On a spraying drone the 40 L tank drops in from above and rests on load cells; this piece passes the tank's right shoulder onto one of them and keeps the tank from sliding back. It takes about 130 N at rest and 160 N in a climb. Datum is the centreline of the cell's flat top, which is 24 mm wide, with two M4 threads 14 mm apart along it. The tank's flat underside lies 5.6 mm above the cell and begins about 12 mm inboard of the centreline; outboard of that its edge curves up at 12 mm radius. The tank's narrower waist passes 32 mm inboard, and from 6 mm behind the rear screw it turns inward at 45 degrees. Where waist and underside meet there is a 5 mm fillet. Wet with chemicals; 30,000 a year.

What carries the tank here is only a strip inboard of the cell, so the seat is a flat plate that overhangs the cell on that side, to 30.5 mm from the centreline. It is 5.6 mm thick, moulded in PA6-GF30, which is stiff and needs no machining.

The two screws stay on the cell's centreline. Their heads stand 2.2 mm proud there, but the tank's edge has already curved up and clears them.

Behind the screws the plate steps inward at 45 degrees, parallel to the waist's rear corner and less than 1 mm from it. That hook stops the tank from sliding back, with no strap that would disturb the weighing.

Above a 1.5 mm upright edge the whole outline slopes in at 45 degrees. The slope guides the tank down as it is lowered, and leaves room for the fillet between waist and underside.

The model, in CadQuery:

```python
"""Right tank seat."""

import math
import cadquery as cq

DRAFT = 1
SEAT_T = 5.6
SEAT_SCREWS = (-62, -76)


def tan(a):
    return math.tan(math.radians(a))


def pad(points):
    """A drafted foot with a 45 degree lead-in above it, on a convex outline."""
    foot = cq.Workplane("XY").polyline(points).close().extrude(1.5, taper=DRAFT)
    lead = (
        cq.Workplane("XY", origin=(0, 0, 1.5))
        .polyline(points)
        .close()
        .offset2D(-1.5 * tan(DRAFT), "intersection")
        .extrude(SEAT_T - 1.5, taper=45)  # leads the tank in
    )
    return foot.union(lead)


# The plan has one inward corner, at (-31.5, -82.5), where the sides of two convex outlines cross
body = [(12, -50), (-30.5, -50), (-30.5 - 60 / 32.5, -110), (-20, -110), (12, -88)]
toe = [(12, -50), (1, -50), (-45, -96), (-45, -110), (-20, -110), (12, -88)]

seat = pad(body).union(pad(toe))

screws = (
    cq.Workplane("XY")
    .pushPoints([(0, y) for y in SEAT_SCREWS])
    .circle(4.5 / 2)
    .extrude(SEAT_T)
)

result = seat.cut(screws)
```
